- The customer's water hose ends in an R 3/8 taper fitting, sealed with tape. This part receives it at the rear of a bench chiller and passes the water to a hose inside.
- Datum: inner face of the rear wall, on the port's axis. The wall is 1.2 mm steel and can be punched to suit.
- Tightening the fitting puts about 23 N·m on the part. The inner hose must feel none of it.
- Inner hose: 12 bore, its end 11.8 inside the datum, with a spring clip from 16.8 to 23.8.
- Room inside: the next port is 38 away, and the floor is 20.8 below the axis. From 5.8 inward, a tray's rim stands 11.3 below the axis.
- Water or 20% glycol, 10 to 60 °C, up to 1.5 bar, no copper or aluminium. Room air up to 30 °C, 60% humidity.
- Quantity: 3,000 a year, two per chiller.

The 23 N·m from the fitting decides the shape. A flange, 36 across and 4 thick, lies against the inside of the wall and is held by four M3 screws at a radius of 14.5. Each takes 23,000 / (4 x 14.5) = 400 N, or 79 MPa on its 5.03 mm². The flange is tapped, so the screws go in from outside and need no nuts. It leaves 2 mm to the next port's flange.

The port is turned from stainless steel 304 bar, as copper and aluminium are barred.

Outside, a nose 22 across stands 12.8 proud of the wall, which keeps the fitting clear of the screw heads. It holds an Rp 3/8 thread 12 deep; this parallel thread seals on a taped taper fitting. The 15 mm drilling runs 5 further, as run-out for the thread tool.

Inside, the body stays at 22 across to pass over the tray's rim. The 12 mm tail has a 13 mm bead beyond the clip to hold the hose.

The bare nose will sweat, and not only in the most humid rooms. At 30 °C and 60% humidity the dew point is 21 °C; with water at 10 °C, a room at 22 °C wets the nose from about 46% humidity. The lagging of the customer's hose must therefore cover the fitting and the nose too.

The model, in CadQuery:

```python
"""Port. Rp 3/8 outside the rear wall, a hose tail inside; four screws bear the 23 N m of a fitting."""

import math
import cadquery as cq

HOSE_ID = 12
BORE = 9
BEAD = 13
BARB_L = 22
PORT_D, PORT_NOSE, PORT_BACK, PORT_FLANGE, PORT_FLANGE_T = 22, 14, 10, 36, 4
PORT_SCREWS = [(x, y) for x in (-10.25, 10.25) for y in (-10.25, 10.25)]
RP38 = (16.662, 1.337, 15)
PORT_THREAD, PORT_DRILLED = 12, 17


def barb(root):
    """Radius and z along a beaded tail for 12 mm hose, from its tip down to its root."""
    tip = root + BARB_L
    return [(5.5, tip), (BEAD / 2, tip - 3), (BEAD / 2, tip - 4.5), (HOSE_ID / 2, tip - 6), (HOSE_ID / 2, root)]


PORT_TAIL = barb(PORT_BACK) + [(PORT_D / 2, PORT_BACK), (PORT_D / 2, PORT_FLANGE_T), (PORT_FLANGE / 2, PORT_FLANGE_T), (PORT_FLANGE / 2, 0)]
PORT_HEAD = [(PORT_D / 2 - 0.5, -PORT_NOSE), (PORT_D / 2, 0.5 - PORT_NOSE), (PORT_D / 2, 0)]
thread = RP38

gauge, _, drill = thread
drill_end = PORT_DRILLED - PORT_NOSE
drill_tip = drill_end + drill / 2 * math.tan(math.radians(20))

port = (
    cq.Workplane("XZ")
    .polyline([(BORE / 2, -PORT_NOSE), *PORT_HEAD, *PORT_TAIL[::-1], (BORE / 2, PORT_BACK + BARB_L)])
    .close()
    .revolve(360, (0, 0, 0), (0, 1, 0))
)
mouth = cq.Workplane("XY", origin=(0, 0, -PORT_NOSE))
port = port.cut(mouth.circle(gauge / 2).extrude(PORT_THREAD))
drilled = (
    cq.Workplane("XZ")
    .polyline([(0, -PORT_NOSE), (drill / 2, -PORT_NOSE), (drill / 2, drill_end), (0, drill_tip)])
    .close()
    .revolve(360, (0, 0, 0), (0, 1, 0))
)
port = port.cut(drilled)
port = port.cut(cq.Workplane("XY").pushPoints(PORT_SCREWS).circle(1.5).extrude(PORT_FLANGE_T))

result = port
```
